Robot leads of 13 and 10 mm come up through a rotating disc and must turn forward into two conduits. Design the hood that covers the opening and holds the conduit fitting.

Origin at the middle of the hood's mounting face, X forward, Z up. The opening in the disc is 66 × 38 mm, long side along X. Four M4 screws come up from below at X−12 and X28, Y±25. The conduit fitting has an M32 × 1.5 thread 8 mm long and a flange 54 mm across. Its seat is centred at X36.6, Z27.5 and looks forward and 15° up. Users will hang a hose bracket on the rear by four M4 screws, 18 × 30 mm apart. Until then, M4 × 8 screws set with thread lock close the four holes.

The joint is set on sealant and must keep IP54 in a welding cell. 400 a year.

The fitting's 54 mm flange settles the size: the front is 60 mm wide and 55 high, just enough to seat it all round. From there the roof slopes down to the rear, which gives the leads an easy turn and the bracket a flat place for its four threads. The result is a wedge, 88 mm long.

A hollow wedge with thick walls is a natural sand casting with one core, and A356 keeps it light. The side walls are about 10 mm because the M4 threads rise inside them at Y±25, with 3 mm of metal on each side. The front wall is nearly 8 mm after milling, so the fitting's short M32 thread has about five turns. Only the foot and the fitting's seat are milled. The sides lean 1.5° to leave the mould.

The bracket's four threads run right through the rear wall, which is 8 to 9 mm thick there. Each must always hold a screw set with thread lock, or the hood loses its IP54. No screw may reach more than 8 mm into the wall, or its end can cut the leads.

CAD program (FreeCAD, mm):

```python
"""Cable outlet."""

import FreeCAD as App
import Part
from FreeCAD import Vector
from math import radians, tan

UP = Vector(0, 0, 1)
LEFT = Vector(0, 1, 0)
FRONT = Vector(1, 0, 0)
M4_PITCH = 0.7
DRILL_POINT = tan(radians(20))  # 140 degree drills


def pilot_depth(depth, pitch):
    """How deep the tap drill of a blind thread goes at its full diameter."""
    return depth + 3 * pitch


def tapped(at, d, depth, pitch):
    """The room that a blind thread clears, upwards from its mouth."""
    r = d / 2
    core, deep = r - pitch / 2, pilot_depth(depth, pitch)
    thread = Part.makeCylinder(r, depth, at, UP)
    pilot = Part.makeCylinder(core, deep - depth, at + UP * depth, UP)
    point = Part.makeCone(core, 0, core * DRILL_POINT, at + UP * deep, UP)
    return thread.fuse([pilot, point])


THIN_STOCK = 2  # on the joint faces of the small castings
OUTLET_L, OUTLET_W, OUTLET_H, OUTLET_WALL, OUTLET_SCREWS = 88, 60, 55, 9, ((-12, 28), (-25, 25))
FITTING_THREAD = 32
OUTLET_LEAN = 15
OUTLET_FACE = App.Placement(Vector(OUTLET_L / 2, 0, 0), App.Rotation(LEFT, -OUTLET_LEAN)).toMatrix()

OUTLET_UNDER = [Part.makeBox(OUTLET_L + 20, OUTLET_W + 20, 4, Vector(-OUTLET_L / 2 - 10, -OUTLET_W / 2 - 10, -4))]
OUTLET_UNDER += [tapped(Vector(x, y, 0), 4, 11, M4_PITCH) for x in OUTLET_SCREWS[0] for y in OUTLET_SCREWS[1]]

OUTLET_FRONT = [
    Part.makeBox(4, OUTLET_W + 20, 80, Vector(0, -OUTLET_W / 2 - 10, 28.5 - 40)).transformed(OUTLET_FACE),
    Part.makeCylinder(FITTING_THREAD / 2, 11, Vector(0, 0, 28.5), -FRONT).transformed(OUTLET_FACE),
]

OUTLET_EAVE, OUTLET_RIDGE = (1 - OUTLET_L / 2, 16), (4, OUTLET_H)  # (x, z) of the sloping back
_slope = Vector(OUTLET_RIDGE[0] - OUTLET_EAVE[0], 0, OUTLET_RIDGE[1] - OUTLET_EAVE[1])
_slope.normalize()
OUTLET_BACK = [
    Part.makeCylinder(4 / 2, 11, Vector(OUTLET_EAVE[0], y, OUTLET_EAVE[1]) + _slope * x, LEFT.cross(_slope))
    for x in (12, 30) for y in (-15, 15)
]  # for the user's hose bracket


def outlet_wedge(inset, low):
    """The outlet's solid wedge, so far inside its skin."""
    front, rear, top, lean = OUTLET_L / 2 + 2 - inset, inset - OUTLET_L / 2, OUTLET_H - inset * 0.7, tan(radians(OUTLET_LEAN))
    half = OUTLET_W / 2 - inset

    points = [
        (rear, low),
        (front - low * lean, low),
        (front - top * lean, top),
        (OUTLET_RIDGE[0] + inset * 0.2, top),
        (OUTLET_EAVE[0] + inset, OUTLET_EAVE[1] - inset * 0.4),
    ]
    side = [Vector(x, -half - 1, z) for x, z in points]
    wedge = Part.Face(Part.makePolygon(side + side[:1])).extrude(LEFT * (2 * (half + 1)))

    # both flanks lean in by the draft
    height = OUTLET_H + 4
    narrow = half - height * tan(radians(1.5))
    end = [
        Vector(-OUTLET_L, -half, low),
        Vector(-OUTLET_L, half, low),
        Vector(-OUTLET_L, narrow, low + height),
        Vector(-OUTLET_L, -narrow, low + height),
    ]
    wedge = wedge.common(Part.Face(Part.makePolygon(end + end[:1])).extrude(FRONT * (2 * OUTLET_L)))

    # the edges round the top and the back, but not those of the front and the underside
    edges = [e for e in wedge.Edges if e.CenterOfMass.z > low + 0.1 and e.CenterOfMass.x < front - top * lean - 1]
    return wedge.makeFillet(3, edges)


cable_outlet_blank = outlet_wedge(0, -THIN_STOCK)
cable_outlet_core = outlet_wedge(OUTLET_WALL + 1, -THIN_STOCK)

outlet = cable_outlet_blank.cut(cable_outlet_core)
for room in OUTLET_UNDER + OUTLET_FRONT + OUTLET_BACK:
    outlet = outlet.cut(room)

result = outlet.removeSplitter()
Part.show(result)
```
